- Closes the lift mechanism of a cart-carrying robot from above, under the moving deck. Keeps hands out and leads spills away.
- Datum: the top plate's upper face for heights, the centre line for widths, the inside of the deck's front apron for lengths.
- Deck, lowered: joists 60 mm above the plate; apron inside faces at ±259 mm and at 0 and 796 mm. The deck rises 50 mm, which brings the apron's lower edge to 53 mm. The cover must still reach higher than that edge.
- Four deck lugs pass through, 8 mm thick and 36 wide, at ±117.5 mm and at 214 and 564 mm. They swing 4.3 mm rearward during the lift.
- Six M5 threads in the plate, at ±200 mm and at 88, 428 and 768 mm. On each stands an ABS spacer, 14 mm across and 53 mm long, which is glued under the cover's top and carries it.
- Crank ends rise 13 mm above the plate.
- No load but a hand. 200 a year, with little money for tools.

A shallow tray of this size at 200 a year suits vacuum forming: one plug, and 3 mm white ABS.

The height is pinned from both sides. The raised apron ends at 53 mm and the lowered joists come to 60. The tray is 55 deep and stands 1 mm off the plate, so its top is at 56, with 3 mm of overlap and 4 mm of air.

In plan it is 510 × 782 mm, which leaves 4 mm to the apron at the sides and more at the ends. With the deck up, the draft and the rounded edge widen the side gap to about 9 mm. The walls have 3° of draft, the corners 36 mm radii and the top edge 10 mm, so that the sheet stretches evenly and releases.

Each lug gets a routed slot of 20 × 48 mm, set 2 mm rearward because the lug swings that way. The slots are open, so this sheds spills but doesn't seal. Six 5.5 mm holes take long screws from above.

The part in build123d (millimetres):

```python
"""Base cover. Its rim lies on z = 0, 1 mm above the top plate; y runs rearward from 12 mm ahead of the inside of the deck's front apron."""

import math
from build123d import *

SIDES = (1, -1)
THIN_WALL = 3
TRAY_DRAFT = 3
CLEAR = {3: 3.4, 4: 4.5, 5: 5.5, 6: 6.6, 8: 9}
WINDOW_R = 5
BASE_X = 255
BASE_R = 36
END_PLAY = 0.5
PIN_BUSH = (12, 14, 9, 20, 1)
LIFT = 50
CRANK_Y = (155, 505)
CRANK_R = 75
CRANK_DIP = math.degrees(math.asin(LIFT / 2 / CRANK_R))  # as drawn, with the deck down
CRANK_U = 100
CRANK_T = 12
LINK_T = 8
LINK_U = CRANK_U + CRANK_T + END_PLAY + PIN_BUSH[4]
COVER_Y, COVER_H, COVER_EDGE, COVER_SCREWS, COVER_SLOT = (20, 802), 55, 10, [(s * 200, y) for s in SIDES for y in (100, 440, 780)], (20, 48)


def cos(angle):
    return math.cos(math.radians(angle))


def tan(angle):
    return math.tan(math.radians(angle))


def holes(places, d, reach=6):
    """Holes that go reach to each side of their places."""
    with Locations(*places):
        Cylinder(d / 2, 2 * reach, mode=Mode.SUBTRACT)


def rounded(plane, centre, w, h, r):
    with BuildSketch(plane) as sketch:
        with Locations(centre):
            RectangleRounded(w, h, r)
    return sketch.sketch


def tray_body(w, h, depth, corner, edge, inset=0):
    """A formed tray, its rim on z = 0. The room within runs on past the rim."""
    past = 10 * bool(inset)
    shrink = inset / cos(TRAY_DRAFT) - past * tan(TRAY_DRAFT)
    with BuildPart() as tray:
        with BuildSketch(Plane.XY.offset(-past)):
            RectangleRounded(w - 2 * shrink, h - 2 * shrink, corner - shrink)
        extrude(amount=depth - inset + past, taper=TRAY_DRAFT)
        fillet(tray.edges().group_by(Axis.Z)[-1], edge - inset)
    return tray.part


DECK_PIN_Y = [y + CRANK_R * cos(CRANK_DIP) for y in CRANK_Y]


def cover_body(inset=0):
    return Pos(0, sum(COVER_Y) / 2, 0) * tray_body(2 * BASE_X, COVER_Y[1] - COVER_Y[0], COVER_H, BASE_R, COVER_EDGE, inset)


COVER_HOLES = [(x, y, COVER_H) for x, y in COVER_SCREWS]


def cover_windows(inset=0):
    """The deck's lugs pass through these."""
    return [rounded(Plane.XY, (s * (LINK_U + LINK_T / 2), y + 2), *(size - 2 * inset for size in COVER_SLOT), WINDOW_R - inset / 10) for y in DECK_PIN_Y for s in SIDES]


with BuildPart() as cover:
    add(cover_body())
    add(cover_body(THIN_WALL), mode=Mode.SUBTRACT)
    for window in cover_windows():
        extrude(window, amount=COVER_H, mode=Mode.SUBTRACT)
    holes(COVER_HOLES, CLEAR[5], 4)

result = cover.part
```
